- Turns with a key lock and blocks a latch bolt.
- Datum: lock axis, and the shoulder on which this part seats.
- Lock's tang: 4.8 mm round with flats 3.5 mm apart, upright when unlocked, and an M3 thread in its end.
- Fixed lug on the lock: 30° of arc, centred straight below the axis, from 4.5 mm radius outward, standing 1.4 mm past the lock's rear face. It must stop the key at both ends of a 90° turn.
- Bolt's tail: a flat face 11.6 mm to the left of the axis, seen from the key's side, leaning 11.6°. It spans 1.7 mm below to 6.7 mm above the axis.
- Locked: the tail may move 0.5 mm at most, under 107 N, and must not turn the lock.
- Unlocked: the tail comes to 6.5 mm from the axis and must pass free.
- Dry indoor air; 100,000 a year.

A flat lever with a shaped hole is a blanking job: 1.2 mm C45 strip, hole and outline in one stroke, then tumbled and zinc plated. Medium-carbon steel suits the narrow shoulders that stop the key.

**Tip.** It reaches 11.3 mm, which leaves 0.3 mm to the tail. The end is an arc about the lock's axis, so the tail meets its crown and the 107 N runs through the axis without turning the plug.

**Width.** At 10.4 mm, the side stands 5.2 mm from the axis and clears the drawn tail by 1.3 mm when unlocked.

**Stops.** A 120° bite leaves a hub of 4.3 mm radius. With the 30° lug in it, 90° of turn remain.

**Hole.** It is 4.9 mm with flats 3.6 mm apart, a close slip fit on the tang. The thinnest web beside it is 1.85 mm, about 1.5 times the strip's thickness, so it blanks cleanly.

CAD program (CadQuery, mm):

```python
"""Lock cam. Locked, it points at the bolt's tail; its shoulders meet the lug of the lock

Drawn unlocked, with +y up and the lock's axis at x = y = 0. The face at z = 1.2 seats on the lock's shoulder; +z points to the key.
"""

import math

import cadquery as cq

TANG_D = 4.9
TANG_FLATS = 3.6
KEY_TURN = 90
STOP_ARC = 30
CAM_REACH, CAM_W, CAM_T, CAM_HUB_R = 11.3, 10.4, 1.2, 4.3


def sector(inner, outer, start, end):
    """A piece of a ring, between two angles."""

    def at(r, angle):
        return r * math.cos(math.radians(angle)), r * math.sin(math.radians(angle))

    middle = (start + end) / 2
    return (
        cq.Workplane("XY")
        .moveTo(*at(inner, start))
        .threePointArc(at(inner, middle), at(inner, end))
        .lineTo(*at(outer, end))
        .threePointArc(at(outer, middle), at(outer, start))
        .close()
        .extrude(CAM_T)
    )


cam = (
    cq.Workplane("XY")
    .box(CAM_W, CAM_REACH + 1, CAM_T, centered=(True, False, False))
    .intersect(cq.Workplane("XY").circle(CAM_REACH).extrude(CAM_T))
    .edges("|Z")
    .edges(">Y")
    .fillet(1.5)
    .union(cq.Workplane("XY").circle(CAM_W / 2).extrude(CAM_T))
    .cut(sector(CAM_HUB_R, CAM_W, 270 - STOP_ARC / 2 - KEY_TURN, 270 + STOP_ARC / 2))
)

tang = (
    cq.Workplane("XY")
    .circle(TANG_D / 2)
    .extrude(CAM_T)
    .intersect(cq.Workplane("XY").rect(TANG_FLATS, TANG_D).extrude(CAM_T))
)

result = cam.cut(tang)
```
